- One design must hold two devices in a service robot: a depth camera (75 g) and a speaker (220 g), both facing forward.
- Datum: the flat plate it stands on, and the upright plane of the device's back.
- Camera: two M3 threads, 45 mm apart, 52 mm above the plate.
- Speaker: two M3 threads, 45 mm apart, 64 mm above the plate.
- Both plates offer two M4 threads, 45 mm apart, 16 mm behind the device's back.
- Behind the camera, 35 mm of the plate is free.
- Inside the covers, dry or slightly damp. 600 a year, two in each robot.

Both devices need the same thing, an upright face above a foot, so one angle of 2 mm galvanised sheet does it with a single bend. The laser cuts every hole in the flat.

The upright is 74 mm tall and 64 mm wide and carries both rows of 3.4 mm holes, at 52 and 64 mm. Each device uses its own row, and the shop stocks one part. The foot runs 26 mm back, inside the 35 mm that is free, with 4.5 mm holes at 16 mm. That keeps them well clear of the bend, whose inside radius is one sheet thickness, and leaves room for a hex key from above.

A 24 mm hole sits in the middle of the upright. Zinc is enough protection inside the covers, and tumbling takes off the burrs.

The model, in build123d:

```python
"""Sensor bracket."""

from build123d import *

CAMERA_Z = 140
BASE_Z = 76
BASE_T = 12
BASE_TOP = BASE_Z + BASE_T
SHEET_T = 2
BRACKET_W, BRACKET_H, BRACKET_FOOT, BRACKET_PITCH, BRACKET_BOLT, SPEAKER_ROW = 64, 74, 26, 45, 16, 64
CLEAR = {3: 3.4, 4: 4.5, 5: 5.5, 6: 6.6}
DOWN = (Align.CENTER, Align.CENTER, Align.MAX)
SIDES = (1, -1)


def pair(pitch, y=0):
    return [(i * pitch / 2, y) for i in SIDES]


def bent(thickness, *middle):
    """The section of a strip along its middle line, bent with an inside radius of one thickness."""
    with BuildSketch() as strip:
        with BuildLine():
            FilletPolyline(*middle, radius=1.5 * thickness)
        trace(line_width=thickness)
    return strip.sketch


def holes(points, d, on=Plane.XY, depth=None):
    """Holes along the plane's normal: through all, or to a depth below the plane."""
    with Locations(*[on.location * Pos(*p) for p in points]):
        Cylinder(d / 2, depth or 2000, align=DOWN if depth else Align.CENTER, mode=Mode.SUBTRACT)


t = SHEET_T
with BuildPart() as bracket:
    extrude(Plane.YZ * bent(t, (t / 2, BRACKET_H), (t / 2, t / 2), (BRACKET_FOOT, t / 2)), BRACKET_W / 2, both=True)
    holes(pair(BRACKET_PITCH, BRACKET_BOLT), CLEAR[4])
    holes(pair(BRACKET_PITCH, CAMERA_Z - BASE_TOP) + pair(BRACKET_PITCH, SPEAKER_ROW), CLEAR[3], Plane.XZ)
    holes([(0, 40)], 24, Plane.XZ)

result = bracket.part
```
